- Job: leads outside air from a slot in a robot's side wall to a cooling fan, through a filter, and keeps rain and water jets out.
- Datum: the slot's centre. The slot is 70 × 12 mm, in a 3 mm plastic wall that leans 1.5° outward as it rises. From 53 mm above the datum it leans 1° inward.
- A metal screen, 76 × 19 × 0.76 mm, lies behind the slot.
- Fan: 60 × 60 × 15 mm, holes 50 apart, upright, centre 46 mm above the datum, blowing inward. A 12 mm deep air hood sits behind it, on the same 3.5 mm tapping screws.
- Room: 45 mm from the wall's inner face to the cargo floor's edge, fan and hood included.
- Filter: foam, 43 × 70 × 5 mm, to be changed without removing the fan.
- 120 a year, for either side of the robot.

Water that gets past the screen has to find its way out again, so the duct works as a chimney. Its floor falls outward at about 15° to the slot's sill, and air must climb to the fan.

The filter slides into a 42 mm wide pocket that is open at the top; the foam is 43, so it grips. It stands 8 mm out, to be pulled. Between filter and fan, two windows of 17 × 50 mm leave a 2 mm bar that keeps the foam off the blades.

The face for the fan is under 18 mm from the wall, so fan and hood fit the room. Four 2.8 mm pilot holes, 12 deep, take the screws. A shallow recess holds the screen. The shape is symmetrical, so one version serves both sides. It is printed in ASA on the fan's face, with support, and bonded to the wall.

CAD program (CadQuery, mm):

```python
"""Fan duct. A chimney: the fan stands above the slot, and what water passes the screen runs back out over the sill.
The fan blows inward and draws all its air through the filter, so air leaves the body by every other gap.
The origin is on the ground in the robot's middle plane, with x outward through the wall and z up: the slot's centre is at x = 241.6, y = 0, z = 354."""

import math
import cadquery as cq

SIDES = (1, -1)  # left, right
FOIL = 0.76
PILOT = 2.8  # for 3.5 mm tapping screws
WALL = 3
BOND_LINE = 0.1
HALF_WIDTH = 243
SEAM_Z = 237
FOLD_Z, TUCK, TUMBLE = 407, 1.5, -1  # the sides lean in by these angles below and above this height
SLOT = (70, 12)
REAR_SLOT = (277, 354)
CAMERA_Z = 617
FAN = 60
FAN_HOLES = 50
DUCT_X = 222
FAN_Z = 400
FAN_FILTER = (42, 70, 5)
SCREEN = (76, 19)


def both_sides(half):
    """A whole outline from its half at +x."""
    return [*half, *[(-x, y) for x, y in reversed(half)]]


def on_flank(side, y, z):
    """The plane of a side's flat at that place, with z outward and x level."""
    lean = math.radians(TUMBLE if z > FOLD_Z else TUCK)
    x = HALF_WIDTH + (z - FOLD_Z) * math.tan(lean)
    return cq.Plane(origin=(side * x, y, z), xDir=(0, side, 0), normal=(side * math.cos(lean), 0, -math.sin(lean)))


FAN_SCREWS = [(u, v) for u in (-FAN_HOLES / 2, FAN_HOLES / 2) for v in (-FAN_HOLES / 2, FAN_HOLES / 2)]
FAN_FILTER_UP = (FAN_FILTER[1] - FAN) / 2  # it stands out of its pocket, to be pulled

half, sill = SLOT[0] / 2, REAR_SLOT[1] - SLOT[1] / 2
seat = cq.Workplane("YZ", origin=(DUCT_X, 0, FAN_Z))  # its normal points outward, into the duct

duct = (
    cq.Workplane("YZ", origin=(DUCT_X, 0, 0))
    .polyline(both_sides([(half + 6, sill - 6), (half + 6, sill + 18), (FAN / 2 + 2, sill + 27), (FAN / 2 + 2, FAN_Z + FAN / 2 + 2)]))
    .close()
    .extrude(25)
    .edges("|X")
    .fillet(4)
)
for z in (SEAM_Z, CAMERA_Z):
    outside = cq.Workplane(on_flank(1, 0, z)).workplane(offset=-WALL - BOND_LINE / 2).rect(600, 600).extrude(30)
    duct = duct.cut(outside)

width, length, t = FAN_FILTER
windows = (
    seat.pushPoints([(s * (width - 4) / 4, 0) for s in SIDES])
    .rect((width - 8) / 2, FAN - 10)
    .extrude(2)
    .edges("|X")
    .fillet(3)
)  # the bar between them keeps the filter from the blades
filter_pocket = seat.workplane(offset=2).center(0, FAN_FILTER_UP).rect(width, length).extrude(t)  # open at the top
bore = seat.workplane(offset=2 + t).circle((FAN - 3) / 2).extrude(25)
throat = seat.workplane(offset=2 + t).center(0, -FAN / 2).rect(width, 24).extrude(25)
slot = (
    cq.Workplane("XZ")
    .polyline([(DUCT_X + 2, sill + 4), (HALF_WIDTH, sill - 1), (HALF_WIDTH, sill + SLOT[1]), (DUCT_X + 2, sill + SLOT[1] + 5)])
    .close()
    .extrude(half, both=True)
)
screen = cq.Workplane(on_flank(1, 0, REAR_SLOT[1])).rect(SCREEN[0] + 0.6, SCREEN[1] + 0.6).extrude(-WALL - FOIL - 0.3)
screws = seat.pushPoints(FAN_SCREWS).circle(PILOT / 2).extrude(12)

result = (
    duct.cut(windows)
    .cut(filter_pocket)
    .cut(bore)
    .cut(throat)
    .cut(slot)
    .cut(screen)
    .cut(screws)
)
```
